This is the shell of a small 230 V power plug on top of a servo motor, sealed to IP67 and made 10,000 times a year. It stands on a flat seat of 24 x 17.6 mm, with M2 threads below the seat at (±10, ±5.8) from the centre; there a 1 mm O-ring lies in a groove between radii 4.9 and 6.3. Inside goes a bought socket insert, 9.6 x 8.4 mm at its lower end with 3.9 mm corners and 9.6 mm high, its walls leaning in by 1° towards the top, with a keyway 1.6 mm wide in its front from 3 mm above the lower end upwards. A 5.6 mm cable leaves towards +y, its axis 6.3 mm above the seat. A gland nut with an M9 x 0.75 thread, 12.5 mm across, squeezes a rubber bush round the cable against the shell.

Live contacts inside ask for an insulating, flame-retardant shell, so I mould it in PBT-GF30 V0. The cavity opens downwards and a slide forms the cable's bore.

The cavity follows the insert with 1° of draft, and a rib on its front wall fits the keyway, so the insert cannot go in turned round. Its corners reach 4.85 mm from the centre, just inside the O-ring's groove, which lets the ring bear on the foot all round.

Side walls are about 2.9 mm and the roof 1.8 mm. The foot is 2.8 mm thick and matches the seat. It is cut away behind, 13.4 mm wide, because the nut's 12.5 mm hangs down to 0.05 mm above the seat.

A neck with a 5.9 mm bore carries the cable out to y = 12.9. Only its last 2.7 mm are threaded. The thread is cut after moulding, which keeps the parting line out of it; the relief behind is 8 mm across, leaving about 1 mm of wall.

CAD program (CadQuery, mm):

```python
"""Plug body."""

import cadquery as cq

M2_CLEAR = 2.2
PLUG_FOOT = (24, 17.6)
PLUG_FOOT_R = 1.5
PLUG_FOOT_T = 2.8
PLUG_SCREWS = [(x, y) for x in (10, -10) for y in (5.8, -5.8)]  # over the M2 threads below the seat
PLUG_W, PLUG_Y, PLUG_H, PLUG_LID, PLUG_DRAFT = 15.4, (-7, 5.5), 11.4, 0.7, 1
GLAND_H, GLAND_COLLAR = 6.3, 12.4
GLAND_THREAD = 9
NECK_Y = (7, 12.9)
NECK_THREAD_L = 2.7
NECK_BORE = 5.9
NUT_D = 12.4
PLUG_ROOM, PLUG_ROOM_H, PLUG_KEY = (9.6, 8.4, 3.9), 9.6, (1.6, 3.3, 3)  # the key rib's width, its face before the centre, and its lower end


def rounded_rect(width, height, radius):
    return cq.Sketch().rect(width, height).vertices().fillet(radius).reset()


GLAND_AXIS = cq.Plane((0, 0, GLAND_H), (-1, 0, 0), (0, 1, 0))


def plug_room():
    """A rib on its front wall keys the insert."""
    width, face, foot = PLUG_KEY
    room = (
        cq.Workplane("XY")
        .placeSketch(rounded_rect(*PLUG_ROOM))
        .extrude(PLUG_ROOM_H, taper=PLUG_DRAFT)
        .faces(">Z")
        .edges()
        .fillet(0.6)
    )
    rib = (
        cq.Workplane("XY", origin=(0, -face - 1, PLUG_ROOM_H))
        .rect(width, 2)
        .extrude(foot - PLUG_ROOM_H, taper=PLUG_DRAFT)
    )
    return room.cut(rib)


def plug_bore():
    bore = cq.Solid.makeCone(
        NECK_BORE / 2 - 0.1,
        NECK_BORE / 2 + 0.1,
        NECK_Y[1] - 2,
        pnt=GLAND_AXIS.toWorldCoords((0, 0, 2)),
        dir=GLAND_AXIS.zDir,
    )
    return cq.Workplane(obj=bore)


(front, back), top = PLUG_Y, GLAND_H + GLAND_COLLAR / 2
middle = (front + back) / 2

foot_outline = (
    rounded_rect(*PLUG_FOOT, PLUG_FOOT_R)
    .push([(0, NECK_Y[0] + 5)])
    .rect(NUT_D + 1, 10, mode="s")  # room for the nut
    .reset()
    .push(PLUG_SCREWS)
    .circle(M2_CLEAR / 2, mode="s")
    .reset()
)
foot = cq.Workplane("XY").placeSketch(foot_outline).extrude(PLUG_FOOT_T)

plug = (
    cq.Workplane("XY", origin=(0, middle, 0))
    .placeSketch(rounded_rect(PLUG_W + 0.1, back - front + 0.1, 1.4))
    .extrude(PLUG_H - PLUG_LID, taper=PLUG_DRAFT)
    .faces(">Z")
    .edges()
    .fillet(0.8)
)

lid = (
    cq.Workplane("XY", origin=(0, middle + 0.4, PLUG_H - PLUG_LID - 1))
    .placeSketch(rounded_rect(PLUG_W - 0.8, back - front - 1.6, 0.6))
    .extrude(PLUG_LID + 1)
    .faces(">Z")
    .edges()
    .chamfer(0.3)
)

collar_outline = cq.Sketch().trapezoid(GLAND_COLLAR + 0.4, top, 89).vertices(">Y").fillet(5).reset()
collar = (
    cq.Workplane("XZ", origin=(0, NECK_Y[0], top / 2))
    .placeSketch(collar_outline)
    .extrude(NECK_Y[0] - back + 0.6)
)

neck_end = cq.Workplane(GLAND_AXIS).workplane(offset=NECK_Y[1])
relief = neck_end.circle((GLAND_THREAD - 1) / 2).extrude(NECK_Y[0] - NECK_Y[1])  # the thread's relief
thread = neck_end.circle(GLAND_THREAD / 2).extrude(-NECK_THREAD_L)  # M9 x 0.75

result = (
    foot.union(plug)
    .union(lid)
    .union(collar)
    .union(relief)
    .union(thread)
    .cut(plug_room())
    .cut(plug_bore())
)
```
